Under each lower motor of a drone, one fitting holds the rotor's bearings on and carries either an antenna or a spray lance. Heights are from the outermost bearing's inner ring, 21.2 mm across, away from the motor. The fixed shaft ends 0.3 mm below that face and is tapped M14 x 1, 18 mm deep. A clamp spins round the fitting, with a 25.9 mm bore, up to 6 mm.

The antenna screws on with M18 x 1.5 from 13.3 to 29.3 mm; beyond, it has a 16.2 mm bore to 55.3 mm. The lance uses a nut on that thread, a rib of 13 mm bore at 35.4 to 39.2 mm, and two ribs of 15.9 mm bore at about 43 and 50 mm that must not turn. It bends the fitting with up to 3 N m. A 6 mm hose and a 3.2 mm lead pass through the middle. It is tightened to 20 N m, in chemical spray; 80,000 a year.

Every feature but two is round and on one axis, so it is turned, in 303 stainless, which machines freely; it resists the spray less well than 316 would, so it must be rinsed.

Hose and lead side by side need 9.2 mm, so the bore is 9.6 mm. That sets the weakest section: the 12.7 mm relief behind the M14 thread, with 54 mm². Tightening to 20 N m draws about 20 / (0.2 × 0.014) = 7.1 kN, or 131 MPa in tension.

The collar presses on the bearing's inner ring. It is a hexagon of 19 mm across flats with its corners turned to 21.2 mm, so it stays off the seals and the spinning clamp. It stands 10.3 mm high, 4.3 mm clear of that clamp, where a spanner can hold it.

Past the M18 thread, a 16 mm spigot has a 4 mm groove for the lance's rib, which carries the weight, and a knurl for its other ribs to bite on; on a plain spigot the lance can turn. The knurl is straight and runs from 41.3 to 51.3 mm, 16 mm across its crests, so that the antenna's 16.2 mm bore still passes over it. Its 50 grooves are 0.4 mm deep. It is rolled on the lathe, on a band first turned to about 15.7 mm, since rolling raises the crests. At the groove, 3 N m gives 3,000 / 151 = 20 MPa.

The model, in CadQuery:

```python
"""Adapter shaft. Screws into a lower motor's shaft, with thread lock and 20 N m, clamps its bearings, and carries the antenna, or the lance on its knurl.

z points away from the motor; the bearing's face, from which the heights are given, lies at z = CLAMP_Z = 123.7."""

import math

import cadquery as cq

PAD_TOP = 110
WASHER_T = 1
EYE_T = 11
SPRING_Z, SPRING_GAP = PAD_TOP + 2 * WASHER_T + EYE_T, 0.7
CLAMP_Z = SPRING_Z + SPRING_GAP
NECK_D, NECK_END, SPIGOT_D, SPIGOT_END = 18, 153, 16, 177  # adapter shaft, M18 x 1.5

SHAFT_TAP = 14
ADAPTER_BORE, ADAPTER_FROM, ADAPTER_THREAD, ADAPTER_FLATS, GROOVE_D, GROOVE_Z = 9.6, CLAMP_Z - 16, 137, 19, 13, (159, 163)
ADAPTER_RELIEF, KNURL_Z = 12.7, (165, 175)
KNURL_GROOVES, KNURL_DEPTH = 50, 0.4  # a pitch of 1


def adapter_profile():
    neck, spigot, tap, relief = NECK_D / 2, SPIGOT_D / 2, SHAFT_TAP / 2, ADAPTER_RELIEF / 2
    return [(tap - 0.7, ADAPTER_FROM), (tap, ADAPTER_FROM + 0.7), (tap, CLAMP_Z - 3), (relief, CLAMP_Z - 3), (relief, CLAMP_Z), (10.6, CLAMP_Z), (10.6, ADAPTER_THREAD - 3),
            (neck - 1.1, ADAPTER_THREAD - 3), (neck - 1.1, ADAPTER_THREAD), (neck, ADAPTER_THREAD), (neck, NECK_END - 1), (spigot, NECK_END),
            (spigot, GROOVE_Z[0]), (GROOVE_D / 2, GROOVE_Z[0]), (GROOVE_D / 2, GROOVE_Z[1]), (spigot, GROOVE_Z[1]), (spigot, SPIGOT_END - 0.6), (spigot - 0.6, SPIGOT_END)]


def hexagon(flats, z, height):
    return cq.Workplane("XY", origin=(0, 0, z)).polygon(6, flats / math.cos(math.pi / 6)).extrude(height)


def knurl_grooves():
    """What a straight knurl takes away, in grooves of 90 degrees; its crests keep the spigot's diameter."""
    r, half = SPIGOT_D / 2 + 0.1, KNURL_DEPTH + 0.1
    groove = cq.Workplane("XY").polyline([(-half, 0), (0, -half), (0, half)]).close().extrude(KNURL_Z[1] - KNURL_Z[0]).val()
    return (
        cq.Workplane("XY", origin=(0, 0, KNURL_Z[0]))
        .polarArray(r, 0, 360, KNURL_GROOVES)
        .eachpoint(lambda loc: groove.moved(loc))
    )


result = (
    cq.Workplane("XZ")
    .polyline([(ADAPTER_BORE / 2, ADAPTER_FROM), *adapter_profile(), (ADAPTER_BORE / 2, SPIGOT_END)])
    .close()
    .revolve(360, (0, 0, 0), (0, 1, 0))
    .intersect(hexagon(ADAPTER_FLATS, ADAPTER_FROM, SPIGOT_END))  # stands out of the blade clamp, so that a spanner can hold it
    .cut(knurl_grooves())  # the lance's ribs bite here
)
```
